- Fills the gap between the last cell of a drone battery and the end wall of its case, and carries one end of the battery's circuit board.
- Datum: the cell's flat face, at the case's floor.
- The cell is 128 mm wide and 200 mm high.
- The case's wall leans: it is 9.0 mm from the cell at the floor and 11.2 mm at 211.5 mm height. The corner between floor and wall has a 1.2 mm radius.
- The board lies level at 211.5 mm. Its 3.9 mm holes are 5 mm out from the cell's face, one in the middle and one 57 mm to each side. It is 1.6 mm thick and held by 3.5 × 13 mm thread-forming screws.
- A 3 g jolt along the pack presses the cells on the plate with 315 N.
- Inside a battery: flame-retardant, non-conducting.
- Glued to the case, since the gap widens upward and would let the plate rise.
- 100,000 a year.

The gap is a wedge, so the plate is one too: 11.2 mm thick at the top and 9.0 mm at the floor, lying flat on cell and wall. A solid plate would be heavy and would sink as it cooled. Moulded PC-ABS V0 with pockets avoids both, and it insulates.

A closed 2 mm skin faces the soft cell, so no rib can dent it. Behind it, twelve pockets leave 1.5 mm ribs that reach the case's wall. The 315 N spreads over 122 × 200 mm, or 0.013 MPa.

The plate is 122 mm wide and 211.5 mm high, and its top edge is the board's seat. Three bosses there have 2.8 mm holes, 12.5 mm deep, for thread-forming screws; a slide in the mould forms them. The bottom edge has a 1.2 mm bevel, as large as the radius at the case's floor. With a bevel of 0.8 mm, its upper corner would cut 0.06 mm into the case and keep the plate from seating fully.

CAD program (FreeCAD, mm):

```python
"""End plate."""

import FreeCAD as App
import Part
from FreeCAD import Vector
from math import radians, tan

BOTH = (1, -1)
DRAFT = 1
ROOT_R = 1.2
PILOT = 2.8
PACK_W = 280
PACK_FLOOR = -230
PACK_RIM = 15
PACK_WALL = 2.5
PACK_TAPER = 0.6
POUCH = (18, 128, 200)
POUCHES = 14
PACK_BOARD_Z = -16
STACK_HALF = POUCHES * POUCH[0] / 2
CELL_FLOOR = PACK_FLOOR + PACK_WALL
PACK_SCREWS = [(sx * (STACK_HALF + 5), y) for sx in BOTH for y in (-57, 0, 57)]
END_PLATE_W = 122


def slope(degrees):
    return tan(radians(degrees))


def oblong(w, h, r, at, z):
    """A rectangular wire with rounded corners, centred on at."""
    arcs = []
    for k, (sx, sy) in enumerate(((1, 1), (-1, 1), (-1, -1), (1, -1))):
        centre = Vector(at[0] + sx * (w / 2 - r), at[1] + sy * (h / 2 - r), z)
        arcs.append(Part.makeCircle(r, centre, Vector(0, 0, 1), 90 * k, 90 * (k + 1)))
    edges = []
    for arc, following in zip(arcs, arcs[1:] + arcs[:1]):
        start = arc.valueAt(arc.LastParameter)
        end = following.valueAt(following.FirstParameter)
        edges += [arc, Part.makeLine(start, end)]
    return Part.Wire(edges)


def prism(w, h, r, at, z0, z1, draft):
    """The oblong extruded from z0 to z1, narrowing by the draft."""
    inset = abs(z1 - z0) * slope(draft)
    near = oblong(w, h, r, at, z0)
    far = oblong(w - 2 * inset, h - 2 * inset, r - inset, at, z1)
    return Part.makeLoft([near, far], True, True)


def pocket(w, h, r, at, z0, z1, draft):
    """The room from z0 down to its floor at z1, which meets the walls in a radius."""
    room = prism(w, h, r, at, z0, z1, draft)
    return room.makeFillet(ROOT_R, [e for e in room.Edges if abs(e.CenterOfMass.z - z1) < 1e-4])


def pilot(z0, z1, at):
    """The cored hole for a thread-forming screw that enters at z0."""
    depth = z0 - z1
    return Part.makeCone(PILOT / 2, PILOT / 2 - depth * slope(0.6), depth, Vector(-at[0], z0, at[1]), Vector(0, -1, 0))


END_PLATE_PILOTS = [(y, x - STACK_HALF) for x, y in PACK_SCREWS if x > 0]


def make_end_plate():
    """Wedged between the cells and the case's tapered wall; it carries the board. y up, z away from the cells' face; the case's floor is at y = -227.5."""
    high, rib = PACK_BOARD_Z - CELL_FLOOR, 1.5
    middle = CELL_FLOOR + high / 2
    plate = prism(END_PLATE_W, high, 1, (0, middle), 0, 12, DRAFT / 2)

    across, up = (END_PLATE_W - rib - 0.6) / 3, (high - rib - 0.6) / 4
    rooms = [
        pocket(across - rib, up - rib, 2, ((i - 1) * across, middle + (j - 1.5) * up), 12, 2, DRAFT)
        for i in range(3)
        for j in range(4)
    ]
    plate = plate.cut(rooms)

    pads = [prism(7, 14, 1, (-at[0], PACK_BOARD_Z - 7.5), 1, 8.2, DRAFT) for at in END_PLATE_PILOTS]
    plate = plate.multiFuse(pads).removeSplitter()
    plate = plate.cut([pilot(PACK_BOARD_Z, PACK_BOARD_Z - 12.5, at) for at in END_PLATE_PILOTS])

    wall = PACK_W / 2 - PACK_WALL - STACK_HALF
    heel = wall - (PACK_RIM - CELL_FLOOR) * slope(PACK_TAPER) - 1.2
    bevel = 1.2 / (1 - slope(PACK_TAPER))  # a 1.2 mm bevel clears the radius at the case's floor
    side = -END_PLATE_W / 2 - 1
    profile = Part.makePolygon([
        Vector(side, CELL_FLOOR - heel - 1, -1),
        Vector(side, PACK_RIM, -1),
        Vector(side, PACK_RIM, wall),
        Vector(side, CELL_FLOOR + bevel, heel + bevel),
        Vector(side, CELL_FLOOR - heel - 1, -1),
    ])
    space = Part.Face(profile).extrude(Vector(END_PLATE_W + 2, 0, 0))
    return plate.common(space).removeSplitter()


result = make_end_plate()
Part.show(result)
```
